This is the housing of a small stepper motor. It locates the motor on a chassis and carries the magnetic flux round the stator. Depths run rearward from the mounting face, angles from the terminals, anticlockwise seen from the front.

- Chassis: plate 0.8 to 1 mm thick, with three 3.2 x 1.2 mm slots centred at 10 mm radius, at 30°, 150° and 270°. No screws.
- Front bearing: 5.04 mm spigot on the axis, pressed in.
- Stator: 13.8 mm long, 23.7 mm rim, with three lands of 23.88 mm that must grip. Its front edge has a 0.35 mm chamfer. Three 1 mm studs, 0.45 mm high, stand on its front at 9 mm radius, in line with the slots.
- Rear plate: 24.12 x 0.6 mm, front face at 14.6 mm depth, held for good against 4.4 N.
- Terminal bars: 9.8 mm wide, from 7 mm depth to the rear.
- Flux: about 22 µWb along the wall.
- Outside diameter 25 mm; depth 18 mm at most.
- 1,000,000 a year, indoors.

The housing must be magnetic, thin and closed at the front, so it is one cup drawn from 0.6 mm DC01 and zinc plated. At the terminal notch the wall still has about 40 mm² of section, so 22 µWb runs at 0.55 T.

The bore is 23.8 mm: 0.08 mm tight on the stator's lands and 0.1 mm free of its rim. The cup's inside corner has a 0.6 mm radius, which stops the stator's chamfer 0.03 mm short of the face; the stator still ends 0.17 mm before the rear plate. Ironing the mouth to 0.4 mm opens it to 24.2 mm and leaves a shoulder at 14.6 mm depth for the rear plate. Four 2 mm lugs of the rim fold over the plate's edge and hold it without screws.

Three tabs, 3 mm wide and 1.5 mm high, are raised from the face and stand at least 0.5 mm through the chassis. The windows they leave are open from 7.7 to about 9.6 mm radius, so the stator's studs enter them and do not hold it off the face. A 10.2 x 9.6 mm notch, open at the rear, lets the terminal bars slide in with the stator.

CAD program (FreeCAD, mm):

```python
"""Can. One drawn cup: the frame, and the magnetic return round the yokes' rims.

Z runs forward from the rear rim, so the mounting face is at CAN_H, and a depth is CAN_H - Z. The terminals are at +X.
"""

import FreeCAD as App
import Part
from FreeCAD import Vector

CAN_D = 25
CAN_H = 16
CAN_T = 0.6
CAN_EDGE_R = 1.2
NOTCH_W = 10.2
NOTCH_H = 9.6
NOTCH_R = 0.5
NOTCH_MOUTH_R = 0.8
TABS = 3  # for three slots in a chassis plate 0.8 to 1 thick
TAB_ANGLE = 30
TAB_W = 3
TAB_H = 1.5
TAB_BEND_R = 0.3
TAB_LEAD_IN = 0.15
WINDOW_W = 5
WINDOW_IN = 7.7
WINDOW_OUT = 10.5
WINDOW_R = 0.8
MOUTH_T = 0.4  # the wall is ironed thinner at the mouth, which leaves a shoulder for the rear plate
MOUTH_D = CAN_D - 2 * MOUTH_T
MOUTH_LEAD_IN, MOUTH_FLARE = 0.3, 0.12
RIM_H = 0.8  # beyond the rear plate
STAKES = 4
STAKE_ANGLE = 45
STAKE_W = 2
STAKE_REACH = 0.45
SEAT_D = 5
SHOULDER_Z = RIM_H + CAN_T
SIDE = Vector(1, 0, 0)
UP = Vector(0, 0, 1)


def mouth_outline():
    """The room in the can's mouth, as radius and height: a lead-in, then the rear plate's seat up to its shoulder."""
    seat = MOUTH_D / 2
    return [(0, 0), (seat + MOUTH_FLARE, 0), (seat, MOUTH_LEAD_IN), (seat, SHOULDER_Z), (0, SHOULDER_Z)]


def quarter(start, end, centre):
    """A quarter of a circle, from start to end."""
    radius = start.distanceToPoint(centre)
    middle = centre + (start + end - centre * 2).normalize() * radius
    return Part.Arc(start, middle, end).toShape()


def face(edges):
    """The face inside a closed run of edges, given in order."""
    return Part.Face(Part.Wire(edges))


def drum(radius, height, edge_r):
    """A cylinder with its top edge rounded."""
    body = Part.makeCylinder(radius, height)
    return body.makeFillet(edge_r, [e for e in body.Edges if e.BoundBox.ZMin > height - 0.01])


def polar(shape, count, start):
    return [shape.rotated(Vector(), UP, start + i * 360 / count) for i in range(count)]


staked = True

bend = Vector(WINDOW_OUT, -TAB_W / 2, CAN_H + TAB_BEND_R)
inner_start = bend - Vector(0, 0, TAB_BEND_R)
inner_end = bend - Vector(TAB_BEND_R, 0, 0)
outer_start = bend - Vector(0, 0, TAB_BEND_R + CAN_T)
outer_end = bend - Vector(TAB_BEND_R + CAN_T, 0, 0)
tab_top = CAN_H + TAB_H
section = face([
    quarter(outer_start, outer_end, bend),
    *Part.makePolygon([
        outer_end,
        Vector(outer_end.x, bend.y, tab_top - TAB_LEAD_IN),
        Vector(outer_end.x + TAB_LEAD_IN, bend.y, tab_top),
        Vector(inner_end.x - TAB_LEAD_IN, bend.y, tab_top),
        Vector(inner_end.x, bend.y, tab_top - TAB_LEAD_IN),
        inner_end,
    ]).Edges,
    quarter(inner_end, inner_start, bend),
    Part.makeLine(inner_start, outer_start),
])
tab = section.extrude(Vector(0, TAB_W, 0))

window = Part.makeBox(WINDOW_OUT - WINDOW_IN, WINDOW_W, CAN_T, Vector(WINDOW_IN, -WINDOW_W / 2, CAN_H - CAN_T))
window = window.makeFillet(
    WINDOW_R,
    [e for e in window.Edges if e.BoundBox.XMax < WINDOW_IN + 0.01 and e.BoundBox.ZLength > CAN_T / 2],
)

half = NOTCH_W / 2
flare = half + NOTCH_MOUTH_R
inset = half - NOTCH_R
notch = face([
    Part.makeLine(Vector(0, -flare, -CAN_T), Vector(0, flare, -CAN_T)),
    Part.makeLine(Vector(0, flare, -CAN_T), Vector(0, flare, 0)),
    quarter(Vector(0, flare, 0), Vector(0, half, NOTCH_MOUTH_R), Vector(0, flare, NOTCH_MOUTH_R)),
    Part.makeLine(Vector(0, half, NOTCH_MOUTH_R), Vector(0, half, NOTCH_H - NOTCH_R)),
    quarter(Vector(0, half, NOTCH_H - NOTCH_R), Vector(0, inset, NOTCH_H), Vector(0, inset, NOTCH_H - NOTCH_R)),
    Part.makeLine(Vector(0, inset, NOTCH_H), Vector(0, -inset, NOTCH_H)),
    quarter(Vector(0, -inset, NOTCH_H), Vector(0, -half, NOTCH_H - NOTCH_R), Vector(0, -inset, NOTCH_H - NOTCH_R)),
    Part.makeLine(Vector(0, -half, NOTCH_H - NOTCH_R), Vector(0, -half, NOTCH_MOUTH_R)),
    quarter(Vector(0, -half, NOTCH_MOUTH_R), Vector(0, -flare, 0), Vector(0, -flare, NOTCH_MOUTH_R)),
    Part.makeLine(Vector(0, -flare, 0), Vector(0, -flare, -CAN_T)),
]).extrude(SIDE * CAN_D)

# A stake shears a lug out of the rim, and folds it over the rear plate.
gap = Part.makeBox(CAN_D, STAKE_W, RIM_H, Vector(0, -STAKE_W / 2, 0))
fold = Vector(MOUTH_D / 2, 0, RIM_H)
fold_low = fold - Vector(0, 0, MOUTH_T)
fold_out = fold + Vector(MOUTH_T, 0, 0)
lug = face([
    quarter(fold_low, fold_out, fold),
    *Part.makePolygon([
        fold_out,
        fold - Vector(STAKE_REACH, 0, 0),
        fold_low - Vector(STAKE_REACH, 0, 0),
        fold_low,
    ]).Edges,
])
lug = lug.rotated(Vector(), UP, -45).revolve(Vector(), UP, 90).common(gap)

can = drum(CAN_D / 2, CAN_H, CAN_EDGE_R)
can = can.cut(drum(CAN_D / 2 - CAN_T, CAN_H - CAN_T, CAN_EDGE_R - CAN_T))
mouth = [Vector(r, 0, z) for r, z in mouth_outline()]
can = can.cut(Part.Face(Part.makePolygon(mouth + mouth[:1])).revolve(Vector(), UP, 360))
can = can.cut(Part.makeCylinder(SEAT_D / 2, CAN_T, Vector(0, 0, CAN_H - CAN_T)))
can = can.cut(polar(window, TABS, TAB_ANGLE))
can = can.fuse(polar(tab, TABS, TAB_ANGLE)).removeSplitter()
can = can.cut(notch)
if staked:
    can = can.cut(polar(gap, STAKES, STAKE_ANGLE))
    can = can.fuse(polar(lug, STAKES, STAKE_ANGLE))

result = can.removeSplitter()
Part.show(result)
```
